Please design the wrist piece of a soft therapy glove. It closes round wrists of 165 to 190 mm, and a stiff hand must be laid in from the palm side, not pushed through. The glove's back and palm are sewn inside its front edge with an 8 mm lap, and the palm is slit along its middle with a 4 mm gap that must run on through your part. A hook tab 39 mm wide is sewn under the little finger's side, crosses the opening and grips anywhere on the outside of the thumb's side. Both edges get a 6 mm binding. One air tube of 5 mm passes underneath, beside the wrist. It is worn against skin for up to 2.5 hours at a time and carries no drive force. 20,000 a year.

A closed sleeve would have to stretch over the hand, so this is an open band. It is a plain strip, 55 mm wide and about 215 mm long, die-cut from 3 mm loop-faced cloth and rolled round the wrist. A rectangle needs no shaping.

Rolled, it is 77 x 49 mm inside, or 210 mm round with the 4 mm gap in line with the palm's slit. That leaves room for the tube on a 190 mm wrist. On a 165 mm wrist, which tube and padding take to about 175 mm round, the ends lap by about 30 mm.

The loop face lies outward over the whole strip, so the hook tab holds wherever it lands and no separate patch is sewn on. Between the two 6 mm bindings 43 mm stay free, enough for the 39 mm tab. The 3 mm thickness doesn't pad the tube toward the skin: the tube runs inside the band, and the closed band would press it bare on the wrist for up to 2.5 hours, which can leave a sore. So a strip of the same cloth, 38 mm wide and 46 mm long, is sewn inside the band by both long sides, on the thumb's side, plain side to the skin. It spans 31 mm across the round side, which leaves 5.5 mm for the tube, and has 3.5 mm at each side for the stitching. It runs from the rear edge to 1 mm short of the glove's lap, whose own cloth covers the tube in front. The hose's designer is asked to lead the tube straight back along the thumb's side for the band's whole 55 mm, because a tube that slants to the top of the wrist would miss the strip. Tube and strip together stand 8 mm high and take a 190 mm wrist to about 199 mm round, which still fits in the 210 mm.

The model, in CadQuery:

```python
"""Cuff."""

import cadquery as cq

CUFF_L, CUFF_R, CUFF_FLAT, CUFF_T, CUFF_GAP = 55, 27.5, 28, 3, 4  # the gap runs on through the palm
STRIP_W, STRIP_L, TUBE_ROOM = 38, 46, 5.5  # the strip that pads the air tube toward the skin; the room for the tube behind it
radius = CUFF_R - CUFF_T
thickness = CUFF_T
width = CUFF_L

outer = cq.Workplane("YZ").slot2D(CUFF_FLAT + 2 * (radius + thickness), 2 * (radius + thickness)).extrude(-width)
inner = cq.Workplane("YZ").slot2D(CUFF_FLAT + 2 * radius, 2 * radius).extrude(-width)
gap = cq.Workplane("YZ").center(0, -radius).rect(CUFF_GAP, 4 * thickness).extrude(-width)

# The strip crosses the thumb's side from the rear edge to the glove's lap. Its edges sink into the band, where the stitching squeezes both
strip = (
    cq.Workplane("YZ")
    .workplane(offset=-width)
    .center(CUFF_FLAT / 2 + radius - TUBE_ROOM - thickness / 2, 0)
    .rect(thickness, STRIP_W)
    .extrude(STRIP_L)
)

result = outer.cut(inner).cut(gap).union(strip)
```
